Fingers must be kept out of the gear beside a driven cart wheel, where the side beam is open underneath. The beam's underside is 90 mm above the floor and 200 mm wide. The wheel, 305 mm across its flanges and 76 mm wide, has its axle 220 mm up and stands on a 40 mm rail whose top is at 80 mm; the gear's teeth come down to 102 mm. Along the rail from the axle, the opening starts 185 mm inward and the beam ends 182 mm outward. M6 threads are at 203 mm inward and 135 mm outward, 80 mm either side of the rail's centre. A sensor bracket 40 mm wide hangs on that centre, from 144 mm outward almost to the beam's end. It must come off with the cart on its rail. Forty wheels a year need guarding.

A single plate round the wheel could never be removed while the wheel stands on the rail. So I split it along the rail's centre into two equal halves that slide out sideways; one, turned over, makes the other.

There are only 10 mm between beam and rail. A flat 3 mm sheet leaves 7 mm over the rail and 12 mm under the gear, and no fold is needed. Each half is 402 × 97.5 mm, held by two M6 screws in 6.6 mm holes.

Together the halves leave a window of 174 × 82 mm for the wheel. At the sheet's level the flange is 159 mm long, so the gap is about 7 mm at each end and 3 mm at the sides. From 141 mm outward of the axle, a 46 mm wide channel along the centre clears the sensor's bracket by 3 mm. Past the rail's edge it leaves a gap of about 8 mm, 3 across and 7 up, which is too narrow for a finger to reach the gear's teeth some 80 mm away. A 60 mm channel that ran on from the window would leave 57 mm open before the bracket, where a gap of 12 mm past the rail's edge lets a finger in, with the teeth some 50 mm away. S235, laser-cut and painted, suits a cover that carries nothing.

The part in build123d (millimetres):

```python
"""Gear guard. One half, which slides out sideways over the rail; the other is the same, turned over.
x runs outward from the cart's middle, so that the axle is at x = 1165; y = 0 is the rail's centre."""

from build123d import *

CHASSIS_L = 2700
BEAM_W = 200
BEAM_T = 8  # plate of the side beams
COVER_T = 3
BEAM_L = CHASSIS_L - 2 * COVER_T
ROOM_W = BEAM_W - 2 * BEAM_T
TAB = 24
GUARD_X, GUARD_W, GUARD_T, GUARD_SLOT = 945, 98, 3, (174, 82)  # shuts the beam under a driven wheel
GUARD_HOLES = [(x, ROOM_W / 2 - TAB / 2) for x in (962, 1300)]
GUARD_NOTCH = (141, 46)  # start outward of the axle, and width: clear of the sensors, but too narrow for fingers
AXLE_X = 1165
CLEAR = {4: 4.5, 5: 5.5, 6: 6.6, 8: 9, 10: 11, 12: 13.5}  # ISO 273 clearance holes
CUT = Mode.SUBTRACT


def holes(d, points):
    """Round holes in the open sketch."""
    with Locations(*points):
        Circle(d / 2, mode=CUT)


with BuildPart() as guard:
    with BuildSketch():
        with Locations((GUARD_X, 0.5)):
            Rectangle(BEAM_L / 2 - GUARD_X, GUARD_W - 0.5, align=Align.MIN)
        with Locations((AXLE_X, 0)):
            RectangleRounded(*GUARD_SLOT, 5, mode=CUT)
        with Locations((AXLE_X + GUARD_NOTCH[0], 0)):
            Rectangle(BEAM_L, GUARD_NOTCH[1], align=(Align.MIN, Align.CENTER), mode=CUT)
        holes(CLEAR[6], GUARD_HOLES)
    extrude(amount=GUARD_T)

result = guard.part
```
